To spin 0.5 ml tubes in a rotor made for 1.5 ml ones, users drop an adapter into each of its six holes, so 60,000 a year are needed. The rotor's hole is 11 mm across and tilted 45°, with a 12 mm mouth in a flat seat 13.6 mm across, and it supports what hangs in it from below, to about 10 mm under that seat. The small tube needs a standard 8.3 mm hole and hangs by its own rim; full, it weighs about 1.2 g and pulls with at most 5 N, and the adapter is handled with wet gloves and wiped with ethanol.

The simplest adapter copies the outside of a 1.5 ml tube where the rotor touches it. Polypropylene stands ethanol and moulds cheaply at this number.

A 13 mm flange, 1.2 mm thick, hangs on the rotor's seat and reaches past its 12 mm mouth all round. The body is 10.8 mm at the flange, so it slips into the 11 mm hole. It is 15 mm long overall, which takes it 13.8 mm below the seat, past the end of the rotor's support.

The bore is 8.3 mm at the top, with a 0.5 mm lead-in for the tube. It is open at both ends, so the tube's tip passes through and liquid drains. Bore and body taper together at 0.6°, which releases the part from the mould and keeps the wall at 1.25 mm all the way down. A 0.3 mm chamfer on the lower end helps it find the hole.

The model, in CadQuery:

```python
"""Large sleeve, drawn upside down: z = 0 is the flange's top face in use, and z runs toward the lower end.

In the rotor the small tube hangs from the flange by its own rim.
"""

from math import radians, tan
import cadquery as cq

RIB_DRAFT = 0.6
TUBE_D = 10.8
TUBE_RIM_D = 13
TUBE_RIM_T = 1.2
SLEEVE_L, SLEEVE_MOUTHS = 15, {"0.5": (8.3, 0.5), "0.2": (6.2, 0.1)}  # diameter and lead-in
size = "0.5"

(mouth, lead_in), lean = SLEEVE_MOUTHS[size], SLEEVE_L * tan(radians(RIB_DRAFT))
sleeve = (
    cq.Workplane("XY")
    .circle(TUBE_RIM_D / 2)
    .extrude(TUBE_RIM_T)
    .union(cq.Workplane(obj=cq.Solid.makeCone(TUBE_D / 2, TUBE_D / 2 - lean, SLEEVE_L)))
    .faces(">Z")
    .edges()
    .chamfer(0.3)
    .cut(cq.Workplane(obj=cq.Solid.makeCone(mouth / 2, mouth / 2 - lean, SLEEVE_L)))
    .faces("<Z")
    .edges(cq.selectors.RadiusNthSelector(0))
    .chamfer(lead_in)
)

result = sleeve
```
